A row of four live terminal screws, 10.6 mm apart, needs a cover that keeps fingers off but lets a screwdriver in. With y from the contactor's centre and z from its back, the screws stand at y 21.4; their heads are 7 mm across, with tops at z 64.4, and rise by up to 2.3 mm to let in a thick wire. Wires come in from the end, over a plate at z 60. The cover seats at z 70.8, between y 17 and y 28, flush with the 45 mm wide case at z 72. Each screw's bay is 8.2 to 8.3 mm wide; beyond y 25.5 it widens to 9.2 mm behind z 66.5. It must go on without tools, insulate, and resist burning to UL 94 V-0. Each contactor has a row at both ends: 400,000 covers a year.

Snap legs this short need a plastic that stretches, so the cover is injection moulded in unfilled PA6 V0.

The plate is 1.2 mm thick and as wide as the case, 45 mm. Its 6.3 mm holes pass a screwdriver but not the 7 mm heads. A round skirt under each hole ends at z 67, just above a fully raised head, and guides the blade. Toward the wires, a flat skirt per bay comes down to z 64.5 and leaves 4.5 mm over the plate, enough for the wire and too little for a finger.

Two legs, 0.8 mm thick, snap behind the steps where the outer bays widen. Their barbs must give way by 0.4 mm over a length of 4.6 mm, a strain of 1.5 x 0.8 x 0.4 / 4.6² = 2.3%. Slits free the legs from the skirts.

The model, in OpenSCAD:

```openscad
// Terminal guard.

$fn = 96;

DRAFT = 0.5;
PLAY = 0.2;
THIN = 1.2;
WIDTH = 45;
PITCH = 10.6;
BOTH = [1, -1];
POLES = [for (k = [0:3]) (k - 1.5) * PITCH];
CHAMBER_Y = 17;
GUARD_Y = 28;
HEAD_W = 8.5;
HEAD_Z = 66.5;
GUARD_Z = 72;
CLIP_T = 0.8;
CLIP_W = 2;
SCREW_Y = 21.4;
ACCESS_D = 6.3;
SKIRT_W = 7.9;
SKIRT_Z = 64.5;
BARB = 0.5;
CLIP_X = POLES[3] + (HEAD_W - CLIP_T) / 2 - PLAY;
CLIP_Y = 25.7;
eps = 0.01;

// A prism along z that narrows away from its foot; round if h is undef.
module drafted(w, h, length, r = 0) {
    inset = length * tan(DRAFT);
    if (is_undef(h))
        cylinder(h = length, r1 = w / 2, r2 = w / 2 - inset);
    else if (r > 0)
        hull()
            for (x = [-1, 1], y = [-1, 1])
                translate([x * (w / 2 - r), y * (h / 2 - r), 0])
                    cylinder(h = length, r1 = r, r2 = r - inset);
    else
        linear_extrude(height = length, scale = [1 - 2 * inset / w, 1 - 2 * inset / h])
            square([w, h], center = true);
}

// A boss or pocket of w x h at each spot, drafted from z0 to z1.
module boss(spots, w, h, z0, z1, r = 0) {
    for (p = spots)
        translate([p[0], p[1], z0])
            rotate([z1 < z0 ? 180 : 0, 0, 0])
                drafted(w, h, abs(z1 - z0), r);
}

// The corners of a snap leg that hangs from root, with its barb outward.
function barbed(x, thickness, root, catch) =
    let (x0 = x - thickness / 2, x1 = x + thickness / 2, end = catch - 1.6)
    [[x0, root], [x0, end], [x1 - PLAY, end], [x1 + BARB, catch - 0.3],
     [x1 + BARB, catch], [x1, catch], [x1, root]];

seat = GUARD_Z - THIN;
edge = GUARD_Y - 0.1;
screws = [for (x = POLES) [x, SCREW_Y]];

module guard() {
    difference() {
        union() {
            boss([[0, (GUARD_Y + CHAMBER_Y) / 2]], WIDTH, GUARD_Y - CHAMBER_Y - PLAY, seat, GUARD_Z, r = 0.4);
            boss(screws, SKIRT_W, undef, seat, HEAD_Z + 0.5);
            difference() {
                boss([for (x = POLES) [x, edge - THIN / 2]], SKIRT_W, THIN, seat, SKIRT_Z);
                boss([for (s = BOTH) [s * CLIP_X, edge]], CLIP_T + 2, 3 * THIN, SKIRT_Z - eps, seat + eps);
            }
        }
        boss(screws, ACCESS_D, undef, GUARD_Z + eps, HEAD_Z);
    }
    // Two legs, slit from the skirts, snap behind the beads of the side walls
    for (m = [0, 1])
        mirror([m, 0, 0])
            translate([0, CLIP_Y + CLIP_W, 0])
                rotate([90, 0, 0])
                    linear_extrude(height = CLIP_W)
                        polygon(barbed(CLIP_X, CLIP_T, seat + eps, HEAD_Z - 0.3));
}

guard();
```
